- Holds a small gearmotor upright against a fin on a drive housing. One shape must serve left and right.
- Datum: the motor's axis, at the level of the fin's foot.
- Motor: 12 mm along the fin by 10 mm. Its rectangular gearbox ends 1.8 mm above the foot; above that the can is round, 12 mm across, with two flats.
- Below the foot the housing has a nest for the gearbox: its face stands on two lugs, 10.7 mm down, between two ribs that clear it by 0.15 mm ahead and behind.
- Fin: 4 mm thick, 17 mm high, touching the motor's flat side. It runs from 16 mm ahead of the axis to 6 mm behind.
- Two 2.4 mm holes cross the fin 12 mm ahead of the axis, 4 and 12 mm up.
- An encoder board overhangs from 17.8 mm up.
- The motor twists with up to 0.24 N m, and its gear pushes sideways with 21 N, 19 mm below the foot.
- The motor must come out for service. 20 a year.

A plain pocket would need play to let the motor in, and the motor would then rock at each reversal. This holder is a split band round motor and fin together. The slot for the 4 mm fin is 4.4 mm wide: two M2 screws close that gap, which takes up 0.15 mm of play and leaves 0.25 mm of squeeze.

That grips the motor across its flats only. Along the fin the pocket is 12.3 mm long for a 12 mm motor, and the gear pushes that way: 21 N, 27 mm below the band's middle, is 0.57 N m. The squeeze, roughly 50 N, holds only some 0.1 N m by friction. With the band alone, the motor would therefore still rock at each reversal, by about 0.25 mm each way at the gear. So the gap is filled at the nest, nearer the gear. Before the band goes on, the gearbox is pushed against the rear rib, and a strip of steel shim 0.3 mm thick, 4 mm wide and 10 mm high goes in from the side, between gearbox and front rib. Printed ribs can stray by 0.1 mm, so the thickest strip that still goes in by hand is taken. Half its width stands out past the rib; a dab of hot-melt glue in that corner holds it, clear of the gears, and it is peeled off when the motor comes out. The gear, 8.5 mm below the gearbox's face, then pries over that edge with 0.18 N m. At the band's middle, 19 mm above the edge, 10 N holds this, and the squeeze gives some 20 N by friction on the two flats. The band keeps its own play along the fin, and so still slips on and off.

The band is 16 mm high, so it stays under the encoder board, with walls of 2.4 mm round the motor. Hexagon pockets, 1 mm deep, keep the nuts from turning.

At mid-height the pocket follows the round can. These filled corners sit 0.15 mm above the gearbox and keep it down. The shape is the same above and below its middle, so turned over it fits the other side.

It is printed in ABS with the band's outline in each layer; the clamping pull then never tries to part the layers.

The model, in CadQuery:

```python
"""Motor holder. A split band round motor and fin; the origin is on the motor's axis at the band's mid-height, 8 mm above the fin's foot. Turned over, it serves the other side."""

import math

import cadquery as cq

LINK_H = 30
LEAD_IN = 0.4
NUT_PLAY = 0.3
GEAR_T = 3
HUB_H = 6
HUB_GAP = 1  # under the gearbox
MOTOR_W = 12
MOTOR_T = 10
TUNNEL_PLAY = 0.4
TUNNEL_H = LINK_H + TUNNEL_PLAY
UNIT_FLOOR = 4
UNIT_H = TUNNEL_H + 2 * UNIT_FLOOR
PINION_X = 51
FIN_FRONT = 35
FIN_T = 4
HOLDER_H = 16
HOLDER_WALL = 2.4
HOLDER_BACK = 2.6  # behind the fin
HOLDER_R = 1.6
HOLDER_PLAY = 0.15  # stays open along the fin, where a shim in the housing's nest holds the motor
HOLDER_SLIT = 0.4  # the screws draw it shut: the play, and a squeeze of 0.25
HOLDER_Z = (UNIT_H + HOLDER_H) / 2
CLAMP_X = 39
CLAMP_SPACING = 8
M2_FLATS = 4
CLAMP_NUT_SINK = 1
MOTOR_Z = GEAR_T / 2 + HUB_H + HUB_GAP
GEARBOX_L = 12.5
M2_CLEAR = 2.4

half_w, front = MOTOR_W / 2 + HOLDER_PLAY, FIN_FRONT - PINION_X
fin_inner, tab_inner = -MOTOR_T / 2 - FIN_T, HOLDER_SLIT - MOTOR_T / 2
rear, inner, outer = half_w + HOLDER_WALL, fin_inner - HOLDER_BACK, MOTOR_T / 2 + HOLDER_PLAY + HOLDER_WALL

band = (
    cq.Workplane("XY")
    .polyline([(front, inner), (rear, inner), (rear, outer), (-rear, outer), (-rear, tab_inner + HOLDER_WALL), (front, tab_inner + HOLDER_WALL)])
    .close()
    .extrude(HOLDER_H / 2, both=True)
    .edges("|Z")
    .filter(lambda e: e.Center().x > 0 or e.Center().y > 0)
    .fillet(HOLDER_R)
)
pocket = (
    cq.Workplane("XY")
    .polyline([(front, fin_inner), (half_w, fin_inner), (half_w, outer - HOLDER_WALL), (-half_w, outer - HOLDER_WALL), (-half_w, tab_inner), (front, tab_inner)])
    .close()
    .extrude(HOLDER_H / 2, both=True)
)
holder = (
    band.cut(pocket)
    .faces("|Z")
    .edges("%LINE")
    .filter(lambda e: front + 1 < e.Center().x < rear - 1 and inner + 1 < e.Center().y < outer - 1)
    .filter(lambda e: e.Center().x > -half_w - 1 or e.Center().y < tab_inner + 1)
    .chamfer(LEAD_IN)
)

# Between its ends the pocket follows the round can, and so keeps the gearbox down
can_h = 2 * (HOLDER_Z - MOTOR_Z - GEARBOX_L - HOLDER_PLAY)
corners = (
    cq.Workplane("XY")
    .box(2 * half_w, MOTOR_T / 2 + HOLDER_PLAY, can_h, centered=(True, False, True))
    .cut(cq.Workplane("XY").circle(half_w + HOLDER_PLAY).extrude(can_h, both=True))
)
holder = holder.union(corners)

holder = (
    holder.faces("<Y")
    .workplane(origin=(CLAMP_X - PINION_X, 0, 0))
    .rarray(1, CLAMP_SPACING, 1, 2)
    .hole(M2_CLEAR)
)
# Pockets that keep the nuts from turning
holder = (
    holder.faces("<Y")
    .workplane(origin=(CLAMP_X - PINION_X, 0, 0))
    .rarray(1, CLAMP_SPACING, 1, 2)
    .polygon(6, (M2_FLATS + NUT_PLAY) / math.cos(math.pi / 6))
    .cutBlind(-CLAMP_NUT_SINK)
)

result = holder
```
